Metal sputtered in an etching chamber settles round the mouth of the ion source. This ring takes that coating in place of the plate behind it, and comes off for cleaning while the grids stay clamped. Depths run from the plate's outer face.

- The plate's bore is 382 mm to a depth of 11 mm, then 366 mm to 18 mm. Below that hangs a grid ring, 366 mm in bore, with a lip 25 mm deep.
- The joint between plate and grid ring, at 18 mm, must be hidden from the beam.
- The plate has eight M4 threads on 394 mm.
- Eight open pockets, 16 mm wide on 406 mm and each 11.25° from a thread, must be closed. Screw ends at 1,200 V stand in them, 3.9 mm below the face.
- The beam leaves through holes within a 338 mm circle and spreads outward.
- Earthed, in high vacuum, baked at 150 °C.
- 40 a year.

The cover must shield three things: the plate's bore, the joint below it and the live clamp pockets. One ring of 304 stainless does it, turned from a forged blank on a vertical lathe and then drilled.

Its flange is 428 mm across. The pockets reach out to 422 mm, so it laps them by 3 mm. It lies flat on the plate, which leaves the live screw ends their 3.9 mm of vacuum.

The closed pockets must also pump out. Alone, the eight 2.5 mm vents on 394 mm would open onto solid plate, 30 mm from the nearest pocket. Gas held in the pockets would then leak slowly into the chamber through tight joints, and could let the 1,200 V strike over. So a groove 3 mm wide and 0.5 mm deep, turned in the flange's underside on 394 mm, joins every pocket to the vents.

A 381.6 mm spigot centres it with 0.2 mm of play and stops 0.5 mm above the ledge, so that only the flange seats. Below it a 364 mm skirt reaches 19 mm down, 1 mm past the joint, and hides it from the beam.

The mouth is 354 mm, 8 mm clear of the outermost beam holes. From there the bore opens at 30° to 376 mm, to give the spreading beam room.

The flange is 6 mm thick, so the M4 heads sink flush.

The part in build123d (millimetres):

```python
"""Sputter cover."""

from math import cos, radians, sin
from build123d import *

def polar(r, angle):
    return r * cos(radians(angle)), r * sin(radians(angle))


def angles(n, start):
    return [start + 360 * i / n for i in range(n)]


def bolt_circle(d, n, start=0):
    return [polar(d / 2, a) for a in angles(n, start)]


def at(points, z, down=False):
    return [Pos(x, y, z) * Rot(180 * down, 0, 0) for x, y in points]


CLEAR = {2: 2.4, 3: 3.4, 4: 4.5, 5: 5.3, 6: 6.6, 8: 9}
SINK = 2.24  # head of ISO 10642, in diameters
FRONT_BORE = 382
LEDGE_Z = -11
COVER_D, COVER_T, BEVEL_D, MOUTH_D, BEVEL_Z, RELIEF_D, RELIEF_Z = 428, 6, 376, 354, -13, 364, -19
COVER_PCD, COVER_VENT = 394, 2.5
VENT_GROOVE_W, VENT_GROOVE_DEPTH = 3, 0.5  # under the flange: joins the clamp pockets to the vents
COVER_SCREWS, COVER_VENTS = bolt_circle(COVER_PCD, 8, 22.5), bolt_circle(COVER_PCD, 8)


def ring(d, bore, z0, z1):
    return [(bore / 2, z0), (d / 2, z0), (d / 2, z1), (bore / 2, z1)]


def stepped(z, *steps):
    """The outline of a turned piece from z on: each step is a diameter and the height at which it ends."""
    starts = [z, *(end for _, end in steps)]
    return [(d / 2, level) for (d, end), start in zip(steps, starts) for level in (start, end)]


COVER_OUTSIDE = stepped(RELIEF_Z, (RELIEF_D, LEDGE_Z + 0.5), (FRONT_BORE - 0.4, 0), (COVER_D, COVER_T))
COVER_INSIDE = [*stepped(RELIEF_Z, (MOUTH_D, BEVEL_Z)), (BEVEL_D / 2, COVER_T)]
VENT_GROOVE = ring(COVER_PCD + VENT_GROOVE_W, COVER_PCD - VENT_GROOVE_W, 0, VENT_GROOVE_DEPTH)


def closed(outline):
    return Face(Wire.make_polygon([(r, 0, z) for r, z in outline]))


def section(outline):
    """The face between an outline and the axis."""
    return closed([*outline, (0, outline[-1][1]), (0, outline[0][1])])


def holes(places, d, depth=None):
    with Locations(*places):
        Hole(d / 2, depth)


def countersunk(places, d, hole):
    with Locations(*places):
        CounterSinkHole(hole / 2, SINK * d / 2, counter_sink_angle=90)


with BuildPart() as part:
    revolve(section(COVER_OUTSIDE))
    revolve(section(COVER_INSIDE), mode=Mode.SUBTRACT)
    revolve(closed(VENT_GROOVE), mode=Mode.SUBTRACT)
    countersunk(at(COVER_SCREWS, COVER_T), 4, CLEAR[4])
    holes(COVER_VENTS, COVER_VENT)

result = part.part
```
